- Carries the moving parts of a 125 mm three-jaw lathe chuck; 5,000 a year. Heights z run from the mounting face, radii from the spindle axis.
- Back plate: 95 mm spigot, recess 4 deep; three M8 bolts on a 108 circle.
- Scroll ring: bore 50 JS6 at z 29.5 to 38.5, outside 92, front z 42.55; play 0.01 to 0.05.
- Three radial pinions, 120° apart, at z 21: pilots 9.96 from radius 17, heads 23.96 at radius 50 to 61.5.
- Their keepers, from behind, 55 out and 12 aside: M8 heads, 6.6 collars seated at z 10.5, 4.2 pins to z 30.5.
- Three jaws between the pinions: 15.96 wide, web 7, side grooves z 45.98 to 54.52, teeth down to z 40. Each grips with 10 kN.
- Cover: seat at z 13, three M5 × 12 screws on a 41 circle.
- Oiler, 6 × 6, pressed into the front.
- 25 mm bar passes; depth at most 65; chips, coolant.

The body has to hold one hub, three slots and three cross bearings true to each other. I cast it in GJL-300, which forms the cavity round the hub and makes a good sliding surface for the jaws, then machine and grind the fits.

The hub is turned to 49.97 js7 in the same chucking as the 95 mm recess, so the scroll runs true to the spindle. The cavity is 93 across, which leaves a 16 mm wall, enough for the pinions' heads, which are 11.5 mm long. The pilots' holes stop 1.2 mm before the 30 mm bore and keep chips out.

Each slot is 16 wide at the face. Below, two ribs 8.5 thick leave a 9 mm gap for the jaw's web and take its tipping load. The slots run out at the rim and the bore, so a T-slot cutter can pass. The keepers' collars seat on flat floors at 10.5. The total depth is 58.

The part in CadQuery (millimetres):

```python
"""Body."""

from math import cos, radians, sin, tan
import cadquery as cq

BODY_D, BODY_H, BORE_D = 125, 58, 30
RIM_CHAMFER, BORE_CHAMFER, EDGE = 1, 1.5, 0.5
RECESS_D, RECESS_H = 95, 4  # DIN 6350 plain back, size 125
MOUNT_PCD, MOUNT_M, MOUNT_DEPTH = 108, 8, 16  # DIN 6350, 3 x M8
CAVITY_D, CAVITY_TOP, HUB_D, HUB_END = 93, 42.6, 50, 13
HUB_ROOT_D, HUB_ROOT_Z = 50.4, 39.3  # the turned journal ends short of the floor
HUB_PLAY = 0.03  # of the scroll on its journal; the work runs out by as much
JAW_ANGLES = (150, 270, 390)  # jaws 1, 2 and 3, in the order in which the spiral meets them
PINION_ANGLES = (90, 210, 330)
SLOT_W, SLOT_FLOOR, FOOT_W = 16, 39, 16.5
RIB_GAP, RIB_BOTTOM, RIB_TOP = 9, 46, 54.5
OILER_D = 6
OILER_H = 6
OILER_AT = (0, 26.5)
OILWAY_D = 3
DOT_D, DOT_X, DOT_PITCH = 2, 58, 4  # one, two or three dots pair each jaw with its slot
PINION_Z = 21
HEAD_D = 24
HEAD_SINK_D = 25.5
PILOT_D = 10
PILOT_FLOOR = 16.2
TOE_X = 29.5
KEEPER_X = 55
KEEPER_Y = HEAD_D / 2
KEEPER_HOLE_D = 4.3
KEEPER_SEAT = 10.5
KEEPER_M = 8
KEEPER_L = 30
KEEPER_PITCH = 1.25
SCREW_PCD = 41
SCREW_M = 5


def polar(r, angle):
    return r * cos(radians(angle)), r * sin(radians(angle))


def drill_point(d, angle=140):
    return d / 2 / tan(radians(angle / 2))


def tapped_hole(d, depth, thread, thread_depth):
    """A blind hole from z = 0 upward, with the drill's point, the thread and a chamfer."""
    return (
        cq.Workplane("XZ")
        .polyline([
            (0, 0), (thread / 2 + EDGE, 0), (thread / 2, EDGE), (thread / 2, thread_depth),
            (d / 2, thread_depth), (d / 2, depth), (0, depth + drill_point(d)),
        ])
        .close()
        .revolve(360, (0, 0), (0, 1))
        .val()
    )


def dots(number):
    """Where the dots of that jaw and its slot lie along x."""
    return [DOT_X - k * DOT_PITCH for k in range(number)]


def placed(tool, places, z):
    return cq.Workplane("XY", origin=(0, 0, z)).pushPoints(places).eachpoint(lambda loc: tool.moved(loc), True)


THREE = (1, 2, 3)
DOT_PLACES = [polar(x, angle) for n, angle in zip(THREE, JAW_ANGLES) for x in dots(n)]
MOUNT_PLACES = [polar(MOUNT_PCD / 2, a) for a in JAW_ANGLES]
SCREW_PLACES = [polar(SCREW_PCD / 2, a) for a in JAW_ANGLES]
KEEPER_PLACES = [
    (cq.Vector(*polar(KEEPER_X, a)) + cq.Vector(*polar(KEEPER_Y, a + 90))).toTuple()[:2] for a in PINION_ANGLES
]
MOUNT_HOLE = (6.8, MOUNT_DEPTH + 4, MOUNT_M, MOUNT_DEPTH)
SCREW_HOLE = (4.2, 14, SCREW_M, 11)
KEEPER_HOLE = (KEEPER_HOLE_D, KEEPER_L + 2, KEEPER_M, KEEPER_SEAT - 1.5 * KEEPER_PITCH)
KEEPER_CORE_D = 6.8  # flat-bottomed: the keeper's collar is tightened against its floor

bore, hub, root, cavity, recess, rim = (d / 2 for d in (BORE_D, HUB_D - HUB_PLAY, HUB_ROOT_D, CAVITY_D, RECESS_D, BODY_D))
holes = [tapped_hole(*sizes) for sizes in (MOUNT_HOLE, SCREW_HOLE, KEEPER_HOLE)]

body = (
    cq.Workplane("XZ")
    .polyline([
        (bore, HUB_END), (hub - EDGE, HUB_END), (hub, HUB_END + EDGE), (hub, HUB_ROOT_Z),
        (root, HUB_ROOT_Z), (root, CAVITY_TOP), (cavity, CAVITY_TOP),
        (cavity, RECESS_H), (recess, RECESS_H), (recess, EDGE), (recess + EDGE, 0),
        (rim - RIM_CHAMFER, 0), (rim, RIM_CHAMFER), (rim, BODY_H - RIM_CHAMFER), (rim - RIM_CHAMFER, BODY_H),
        (bore + BORE_CHAMFER, BODY_H), (bore, BODY_H - BORE_CHAMFER),
    ])
    .close()
    .revolve(360, (0, 0), (0, 1))
)

# jaw slots, with a rib on each wall
slot = (
    cq.Workplane("YZ")
    .polyline([
        (-FOOT_W / 2, SLOT_FLOOR), (FOOT_W / 2, SLOT_FLOOR), (FOOT_W / 2, RIB_BOTTOM),
        (RIB_GAP / 2, RIB_BOTTOM), (RIB_GAP / 2, RIB_TOP), (SLOT_W / 2, RIB_TOP), (SLOT_W / 2, BODY_H),
        (-SLOT_W / 2, BODY_H), (-SLOT_W / 2, RIB_TOP), (-RIB_GAP / 2, RIB_TOP),
        (-RIB_GAP / 2, RIB_BOTTOM), (-FOOT_W / 2, RIB_BOTTOM),
    ])
    .close()
    .extrude(rim)
)
for angle in JAW_ANGLES:
    body = body.cut(slot.rotate((0, 0, 0), (0, 0, 1), angle))

# bearings of each pinion's head and pilot
bearing = (
    cq.Workplane("XZ", origin=(0, 0, PINION_Z))
    .polyline([
        (PILOT_FLOOR, 0), (PILOT_FLOOR, PILOT_D / 2), (TOE_X, PILOT_D / 2), (TOE_X, HEAD_D / 2),
        (rim - (HEAD_SINK_D - HEAD_D) / 2, HEAD_D / 2), (rim, HEAD_SINK_D / 2), (rim, 0),
    ])
    .close()
    .revolve(360, (0, 0), (1, 0))
)
for angle in PINION_ANGLES:
    body = body.cut(bearing.rotate((0, 0, 0), (0, 0, 1), angle))

dot = cq.Solid.makeCone(0, DOT_D / 2, DOT_D / 2)
body = body.cut(placed(dot, DOT_PLACES, SLOT_FLOOR - DOT_D / 2))

for hole, places, z in zip(holes, (MOUNT_PLACES, SCREW_PLACES, KEEPER_PLACES), (0, HUB_END, 0)):
    body = body.cut(placed(hole, places, z))
body = body.cut(cq.Workplane("XY").pushPoints(KEEPER_PLACES).circle(KEEPER_CORE_D / 2).extrude(KEEPER_SEAT))

# the oilway ends over the scroll's bearing
body = (
    body.copyWorkplane(cq.Workplane("XY", origin=(0, 0, BODY_H)))
    .pushPoints([OILER_AT])
    .cskHole(OILWAY_D, OILER_D + 2 * EDGE, 90, BODY_H - CAVITY_TOP)
    .pushPoints([OILER_AT])
    .circle(OILER_D / 2)
    .cutBlind(-(OILER_H + 1))
)

result = body
```
